Hold a 3D lidar level on top of a cleaning robot.

Below is a flat 4 mm steel plate, its top face our zero, with a 30 mm cable hole on the lidar's axis and screw access from underneath. The lidar's base must sit at 44 mm. It is 96 mm in diameter, with four M5 threads, 10 deep, on a 72 mm circle at 45°. Its cable leaves downward from the middle through a socket 14 wide and 10 long, and needs room to bend.

A plastic cap surrounds you with a 100 mm hole, level with the lidar's base; whatever shows there should look like part of the lidar. The lidar weighs 0.83 kg and stands 73 mm tall. Someone may lean on its top with 200 N sideways. It maps halls 20 m deep, so a tilt shows at once. Make it for 200 robots a year.

Tilt decides the process. An error of 0.1 mm across a 96 mm base moves the beam 21 mm at 20 m. A turned ring gets flat, parallel end faces as a matter of course, while a bent bracket would need setting. I turn it from 6061 aluminium and anodise it.

It is 44 high and 96 in diameter, flush with the lidar, which leaves 2 mm all round in the cap's hole. Both outer edges have a 0.5 mm chamfer.

The 50 mm bore gives the socket and the bending cable their room and saves weight. Between bore and outside, the four 5.5 mm holes on the 72 mm circle keep at least 8 mm of metal on either side.

M5 × 55 screws come up from below through plate and ring, and reach 7 mm into the lidar, so one set clamps all three. With 200 N on the lidar's top the moment is 200 × 117 = 23 N m; shared by two screws, 51 mm from the other pair, that is 230 N each, which is little for M5.

The model, in OpenSCAD:

```openscad
// Lidar mount.

$fn = 96;

eps = 0.01;
clear_5 = 5.5;  // clearance hole, ISO 273 medium
lidar_d = 96;
lidar_z = 1127;
sheet_t = 4;
rail_z = 1079;
head_top_z = rail_z + sheet_t;
lidar_pcd = 72;
bore_d = 50;
rim_chamfer = 0.5;

height = lidar_z - head_top_z;

// A cylinder between two heights, its round edges chamfered.
module chamfered_rod(d, low, high, c) {
    translate([0, 0, low])
        rotate_extrude()
            polygon([
                [0, 0],
                [d / 2 - c, 0],
                [d / 2, c],
                [d / 2, high - low - c],
                [d / 2 - c, high - low],
                [0, high - low]
            ]);
}

module bore(d, low, high) {
    translate([0, 0, low - eps])
        cylinder(d = d, h = high - low + 2 * eps);
}

module circle_of(d, count, start = 45) {
    for (k = [0 : count - 1])
        rotate([0, 0, start + 360 * k / count])
            translate([d / 2, 0, 0])
                children();
}

difference() {
    chamfered_rod(lidar_d, 0, height, rim_chamfer);
    bore(bore_d, 0, height);
    circle_of(lidar_pcd, 4)
        bore(clear_5, 0, height);
}
```
